Driven wheel of a children's solar toy, one at each end of a steel axle. Distances in mm outward from the hub's inner face.
- Axle: 2.0 across, lightly knurled, ending at 3.2. It is pressed in, and its end must not be reachable by a child.
- Tyre: a soft ribbed ring, 2.4 wide, 20 across outside and 16.6 inside when loose. It must neither creep nor come off.
- The gearbox's bearing boss, 4.4 across, ends 0.3 inside the hub's face.
- The wheel turns in a floor slot that runs from -0.5 to 4.7 and is 21.6 long.
- Torque: 1.35 mN·m if one wheel has all the grip.
- It must run true enough not to rub in the slot.

A blind hub answers two demands at once. Its 1.97 mm bore is 3.2 mm deep and bottoms on the axle's end, which sets the wheel's place. The remaining 1 mm of plastic covers the steel. At stall the knurl has to hold 1.35 mN·m / 1 mm = 1.35 N.

The rim is 17 mm across, so the tyre is stretched by 0.4 mm and grips. A flange of 0.6 mm on the inner side stops it there; the outer edge is chamfered, because the tyre comes on from that side.

Rim and flange lie between 0.3 and 3.9 mm, so 0.8 mm stays free to each side of the slot.

Moulded in ABS, hub, web and rim are all 1 to 1.2 mm thick and shrink evenly, which keeps the wheel round. The mould parts at the flange, inside the tyre's diameter, so no flash touches the floor. The web has five 3 mm holes.

CAD program (CadQuery, mm):

```python
"""Drive wheel."""

import cadquery as cq

WALL = 1.2
RIB_T = 1
LEAD_IN = 0.3
SEAT_L = 2.8  # the longest seat that is moulded without draft
AXLE_D = 2
KNURL_PRESS = 0.03  # a bore is so much under the shaft that its knurl is rolled on
TYRE_W = 2.4
RIM_D, RIM_W, RIM_FLANGE = 17, 3.6, 0.6
HUB_D = 4.4
HUB_L = 4.2
HUB_SEAT = 3.2
WHEEL_HOLES, WHEEL_HOLE_D, WHEEL_HOLE_R = 5, 3, 4.8
RIM_START = (HUB_L - RIM_W) / 2
TYRE_START = RIM_START + RIM_W - TYRE_W


def bore(d, depth, flare=0.2):
    """A hole from z = 0 upward: a tapered lead-in, then a straight seat that grips."""
    mouth = max(depth - SEAT_L, 0.2)
    return (
        cq.Workplane("XZ")
        .polyline([(0, 0), (d / 2 + flare, 0), (d / 2, mouth), (d / 2, depth), (0, depth)])
        .close()
        .revolve(360, (0, 0, 0), (0, 1, 0))
    )


# blind hub, pierced web and flanged rim
rim, end = RIM_D / 2, RIM_START + RIM_W
wheel = (
    cq.Workplane("XZ")
    .polyline([
        (0, 0), (HUB_D / 2, 0), (HUB_D / 2, RIM_START), (rim + RIM_FLANGE, RIM_START), (rim + RIM_FLANGE - 0.1, TYRE_START), (rim, TYRE_START),
        (rim, end - LEAD_IN), (rim - LEAD_IN, end), (rim - RIB_T, end), (rim - WALL, TYRE_START), (HUB_D / 2, TYRE_START),
        (HUB_D / 2 - 0.1, HUB_L), (0, HUB_L),
    ])
    .close()
    .revolve(360, (0, 0, 0), (0, 1, 0))
)
holes = (
    cq.Workplane("XY")
    .polarArray(WHEEL_HOLE_R, 0, 360, WHEEL_HOLES)
    .circle(WHEEL_HOLE_D / 2)
    .extrude(HUB_L)
)

result = wheel.cut(bore(AXLE_D - KNURL_PRESS, HUB_SEAT)).cut(holes)
```
